Each valve of a trumpet has a casing that needs an upper extension, open right through, to house the spring gear and carry the top cap. Heights are from the casing's shoulder.

- The casing ends in a spigot 19.0 mm across and 8 mm high; the shoulder is 20 mm across.
- A guide plate 18.8 mm across lies on the spigot's end. A 17 mm piston must pass through from above.
- The top face, at 44 mm, stops the cap. The cap has a 21 × 0.5 mm internal thread in a socket 5.2 mm deep.
- On the middle valve, two brace castings are soldered to a plain cylinder of 21.8 mm, from 18 to 38.4 mm.
- The next valve's axis is 25.5 mm away.
- The joint to the casing is permanent and meets 650 °C.
- Oil, wet breath and sweat reach it.
- 4,500 a year, all alike.

Everything here is round about one axis, so I turn it from free-cutting C360 brass bar. It is lacquered only after all soldering, as 650 °C would burn the lacquer off.

One straight bore of 19.05 mm does three jobs. It leaves a solder gap of 0.025 mm all round the spigot (0.05 mm on the diameter), clears the 18.8 mm guide plate, and lets the piston through. A small chamfer at its lower mouth leads it onto the spigot.

Outside, the lower end has a rounded bead 4 mm high. Above it the wall swells from 20.4 to 21.8 mm and is cylindrical from 17 mm up, so the brace castings find their full seat. Neighbours then stand 25.5 − 21.8 = 3.7 mm apart.

The 21 × 0.5 mm thread ends in a relief 1.5 mm wide, so the tool can run out. The wall there is (20.2 − 19.05) / 2 = 0.58 mm. That is enough for a hand-tightened cap, and the fine pitch keeps the thread shallow.

CAD program (CadQuery, mm):

```python
"""Baluster, upright along z. The casing's shoulder, from which the brief measures heights, lies at z = 84."""

import cadquery as cq

PLAY = 0.05
LEAD_IN, LEAD_IN_L = 0.15, 0.5  # chamfer at the mouth of a close fit
BALUSTER_D, BALUSTER_NECK, BALUSTER_Z, SPIGOT_D = 21.8, 20.4, (84, 128), 19
TOP_THREAD = 21
CAP_DEPTH = 5.5
RELIEF_W = 1.5
RELIEF_H = 0.4
PLATE_Z = (102, 110, 122.4)

(z0, z1), r, bore, thread = BALUSTER_Z, BALUSTER_D / 2, (SPIGOT_D + PLAY) / 2, TOP_THREAD / 2
neck = z1 - CAP_DEPTH

result = (
    cq.Workplane("XZ")
    .moveTo(bore + LEAD_IN, z0)
    .lineTo(BALUSTER_NECK / 2, z0)
    .sagittaArc((BALUSTER_NECK / 2, z0 + 4), -0.6)
    .sagittaArc((r, PLATE_Z[0] - 1), -0.15)
    .lineTo(r, neck)
    .lineTo(thread - RELIEF_H, neck)
    .lineTo(thread - RELIEF_H, neck + RELIEF_W)
    .lineTo(thread, neck + RELIEF_W)
    .lineTo(thread, z1 - 0.4)
    .lineTo(thread - 0.4, z1)
    .lineTo(bore, z1)
    .lineTo(bore, z0 + LEAD_IN_L)
    .close()
    .revolve(360, (0, 0, 0), (0, 1, 0))
)
```
